A boxed steel door has a window set back from its front. This piece lines the opening between the front skin and the frame on which the glass is seated.

Datum: the skin's outer face, at the window's centre.

- The skin is 1 mm steel with an opening 250 wide and 300 high, corner radius 18. The lining must continue the opening flush.
- The seating frame's front face lies 27 behind the datum. Its opening is the same size.
- The piece carries that frame and a 1.1 kg pane, and sees the door being shut.
- It is in full view and painted with the door, so no joint may show and no raw edge may be felt.
- 800 a year.

Four strips would leave four corner joints to weld and dress in full view. One strip bent right round leaves a single joint, and I put it in the middle of the bottom edge, on a straight run that is easy to grind. The strip's two edges also meet the skin and the seating frame in view, all round. Both joints are laser-welded from inside the opening and dressed flush before painting, and the skin's cut edge at the front is broken 0.2 mm.

The strip is 1 mm DC01, the same as the skin, so the two weld together without one burning through. It is 26 mm wide and fills the space from the skin's inner face to the seating frame. Inside it measures 250 × 300 mm with 18 mm corners, flush with both openings.

An 18 mm inside radius on 1 mm sheet is rolled rather than folded sharp. The blank is a plain laser-cut rectangle, and its ends meet with a 0.2 mm gap for the weld. With the frame that clamps the pane, the weight is only about 21 N. A door shut at 1 m/s and stopped within 2 mm slows at 1² / (2 × 0.002) = 250 m/s², which makes about 530 N of it. Over the ring's section, some 1070 mm round and 1 mm thick, that is a straight pull of only 0.5 MPa. But the six screws of the clamping frame stand 18 mm outside the strip, so the load also bends its wall. Spread evenly round the ring, that is up to 530 × 18 / 1070 = 8.9 N·mm per mm, or 6 × 8.9 / 1² = 53 MPa, against a yield of at least 140 MPa for DC01. The stress is higher near the screws, so the first door is to be slammed repeatedly and its welds looked at there.

The model, in build123d:

```python
"""Reveal. The origin is the window's centre on the seating frame's front face, 27 behind the skin's outer face; z points to the front and y up."""

from build123d import *

THIN = 1
WINDOW_W = 250
WINDOW_H = 300
WINDOW_R = 18
REVEAL = 27
SEAM = 0.2
UP = (0, 0, 1)


def folded(t, *points):
    """Section of a folded sheet, which lies left of the line through the points. A third number is that corner's radius."""
    face = [Vector(*p[:2]) for p in points]
    left = [(b - a).normalized().rotate(Axis.Z, 90) for a, b in zip(face, face[1:])]
    back = [p + (a + b) * (t / (1 + a.dot(b))) for p, a, b in zip(face, left[:1] + left, left + left[-1:])]
    turns = [1 if a.cross(b).Z > 0 else -1 for a, b in zip(left, left[1:])]
    with BuildSketch() as section:
        Polygon(*face, *back[::-1], align=None)
        for point, turn, near, far in zip(points[1:], turns, face[1:], back[1:]):
            radius = point[2] if len(point) > 2 else 2 * t if turn > 0 else t
            fillet(section.vertices().sort_by_distance(near)[0], radius)
            fillet(section.vertices().sort_by_distance(far)[0], radius - turn * t)
    return section.sketch


width = WINDOW_W
height = WINDOW_H
radius = WINDOW_R
depth = REVEAL - THIN

x, y, r = width / 2 + THIN, height / 2 + THIN, radius + THIN
with BuildPart() as strip:
    extrude(folded(THIN, (SEAM / 2, -y), (x, -y, r), (x, y, r), (-x, y, r), (-x, -y, r), (-SEAM / 2, -y)), depth, dir=UP)

result = strip.part
```
